This is the main body of a log lifter's outer arm. Lengths are from its pivot, positive toward the tail, and heights from the pivot's axis. It swings between plates 112 mm apart on a 45 mm tube welded through it. At +220 a ram's eye, 86 wide and 50 in diameter, takes a 30 mm pin, whose flag plate has an M10 screw 70 mm nearer the pivot. At the front a sleeve slides over the arm, 102 wide inside and with its ceiling at 61. Two 25 mm pins lock it, at -549 and -412, both 8 up. A flat floor plate will close the arm's underside. The worst load is 1000 kg hung on the pin at -549. 100 are needed a year, for work in mud and rain.

The hung load bends the arm most at the pivot: 9.81 kN × 0.549 m = 5.4 kNm. I fold one piece of 6 mm S355 into an upside-down channel, 100 mm wide and 92 deep. With the floor plate in, it works as a box. Across the hole for the pivot tube its section modulus is about 48,000 mm³, so it sees about 112 MPa.

The 100 mm width leaves 1 mm a side in the sleeve and 6 mm a side between the boom's plates. It also leaves 88 mm inside for the 86 mm ram eye. Folding the top and both sides from one blank keeps welds off the top, which is in tension.

The top stops at +185, 10 mm short of the ram's eye, and only the sides run on to +256. The holes are laser cut in the flat: 45.2 for the pivot tube, 30.3 for the tail pin, 11 for its flag's screw and 25.5 for the locking pins.

The part in build123d (millimetres):

```python
"""Dipper channel."""

import math
from build123d import *

def spot(origin, angle, x, z=0):
    """The point (x, z) of a frame that stands at origin and is turned by angle."""
    c, s = math.cos(math.radians(angle)), math.sin(math.radians(angle))
    return origin[0] + x * c - z * s, origin[1] + x * s + z * c


SKIN = 2
SHEET = 3
LIGHT = 5
PLATE = 6
HEAVY = 8
BEND_R = {SKIN: 3, SHEET: 4, LIGHT: 8, PLATE: 9, HEAVY: 12}
CLEAR = {5: 5.5, 6: 6.6, 8: 9, 10: 11, 12: 13.5, 14: 14.5, 20: 21}
SEAM_GAP = 0.3
PIN_HOLE = 30.3
BOSS_HOLE = 45.2
FLAG_L = 70
DIPPER_Y = 50
DIPPER_LOW = -32
DIPPER_TOP = 60
DIPPER_TIP = -584
TAIL = (220, 0)
HITCH = [(-549, 8), (-412, 8)]
HITCH_HOLE = 25.5


def flag_screw(pin, angle):
    return spot(pin, angle, FLAG_L)


def rounded(corners, closed=True):
    """Lines and arcs through corners (x, y, z) or (x, y, z, radius)."""
    points, ends, edges = [Vector(*c[:3]) for c in corners], [], []
    for k, (c, p) in enumerate(zip(corners, points)):
        if len(c) < 4 or not closed and k in (0, len(points) - 1):
            ends.append((p, None, p))
            continue
        u, v = (points[k - 1] - p).normalized(), (points[(k + 1) % len(points)] - p).normalized()
        half = math.radians(u.get_angle(v)) / 2
        ends.append((p + u * c[3] / math.tan(half), p + (u + v).normalized() * c[3] * (1 / math.sin(half) - 1), p + v * c[3] / math.tan(half)))
    for k, (a, middle, b) in enumerate(ends):
        if middle is not None:
            edges.append(Edge.make_three_point_arc(a, middle, b))
        if (closed or k < len(ends) - 1) and (ends[(k + 1) % len(ends)][0] - b).length > 1e-6:
            edges.append(Edge.make_line(b, ends[(k + 1) % len(ends)][0]))
    return Wire(edges)


def holes(points, d, plane=Plane.XY, depth=None):
    with Locations(*[plane.location * Pos(*p) for p in points]):
        Hole(d / 2, depth)


def slot(centre, length, width, angle=0, plane=Plane.XY):
    with BuildSketch(plane) as sketch:
        with Locations(centre):
            SlotOverall(length, width, rotation=angle)
    return sketch.sketch


def cut(sketch, depth=25):
    extrude(sketch, depth, both=True, mode=Mode.SUBTRACT)


def on_y(corners, y):
    return [(c[0], y, c[1], *c[2:]) for c in corners]


def band(a, b, y0, y1):
    return [(a[0], y0, a[1]), (b[0], y0, b[1]), (b[0], y1, b[1]), (a[0], y1, a[1])]


def folded(facets, t, inside):
    """Sheet of thickness t on flat facets, lying on the side of the first where the point `inside` is.
    A facet is bent from the first one before it that shares an edge; other shared edges are open seams."""
    r, points = BEND_R[t], [[Vector(*c[:3]) for c in f] for f in facets]
    faces, normals = [Face(rounded(f)) for f in facets], []
    for ring in points:
        normals.append(sum((a.cross(b) for a, b in zip(ring, ring[1:] + ring[:1])), Vector()).normalized())
    inward, bends = {0: normals[0] * math.copysign(1, (Vector(inside) - points[0][0]).dot(normals[0]))}, []

    def into(k, a, b):
        forward = points[k][(points[k].index(a) + 1) % len(points[k])] == b
        return normals[k].cross(b - a if forward else a - b).normalized()

    def trim(k, a, b, back):
        u, ends = into(k, a, b), []
        for p, q in ((a, b), (b, a)):
            i = points[k].index(p)
            way = (next(n for n in (points[k][i - 1], points[k][(i + 1) % len(points[k])]) if n != q) - p).normalized()
            out = (p - q).normalized()
            ends.append(p + out * (max(way.dot(out), 0) * back / way.dot(u) + 0.01 if way.dot(u) > 1e-6 else t))
        faces[k] = faces[k].cut(Face(Wire.make_polygon([ends[0] - u, ends[1] - u, ends[1] + u * back, ends[0] + u * back]))).faces().sort_by(SortBy.AREA)[-1]

    for k, ring in enumerate(points):
        for j in range(k):
            for a, b in zip(ring, ring[1:] + ring[:1]):
                if a in points[j] and b in points[j]:
                    u, v = into(j, a, b), into(k, a, b)
                    angle = 180 - u.get_angle(v)
                    back = t * math.tan(math.radians(angle / 2)) + SEAM_GAP
                    if k not in inward:
                        hollow = v.dot(inward[j]) > 0
                        inward[k] = inward[j].rotate(Axis((0, 0, 0), v.cross(u)), angle)
                        back = (r + t * hollow) * math.tan(math.radians(angle / 2))
                        bends.append((j, k, a, b, u, v, back, angle, r + t if hollow else -r))
                    trim(j, a, b, back)
                    trim(k, a, b, back)
    solids = [Solid.extrude(face, inward[k] * t) for k, face in enumerate(faces)]
    for j, k, a, b, u, v, back, angle, centre in bends:
        along = (b - a).normalized()
        runs = [[(Vector(p) - a).dot(along) for p in faces[i].vertices() if abs((Vector(p) - a).dot(w) - back) < 1e-4] for i, w in ((j, u), (k, v))]
        relief = [t / 2 * (sum(p in ring for ring in points) > 2) for p in (a, b)]
        p = a + u * back + along * (max(map(min, runs)) + relief[0])
        q = a + u * back + along * (min(map(max, runs)) - relief[1])
        strip = Face(Wire.make_polygon([p, q, q + inward[j] * t, p + inward[j] * t]))
        solids.append(Solid.revolve(strip, angle, Axis(p + inward[j] * centre, v.cross(u))))
    return solids[0].fuse(*solids[1:]).clean()


BOOM_R = BEND_R[PLATE] + PLATE


def channel(side, top, y):
    return folded([band(*top, -y, y), on_y(side, -y), on_y(side, y)], PLATE, (0, 0, 0))


top, low = [(185, DIPPER_TOP), (DIPPER_TIP, DIPPER_TOP)], DIPPER_TOP - BOOM_R
with BuildPart() as part:
    add(channel([*top, (DIPPER_TIP, DIPPER_LOW, 14), (TAIL[0] + 36, DIPPER_LOW, 30), (TAIL[0] + 36, low - 6, 30), (200, low), (185, low)], top, DIPPER_Y))
    holes([(0, 0)], BOSS_HOLE, Plane.XZ)
    holes([TAIL], PIN_HOLE, Plane.XZ)
    holes([flag_screw(TAIL, 180)], CLEAR[10], Plane.XZ)
    holes(HITCH, HITCH_HOLE, Plane.XZ)
    cut(slot((-215, 8), 72, 30, 0, Plane.XZ), DIPPER_Y + 1)

result = part.part
```
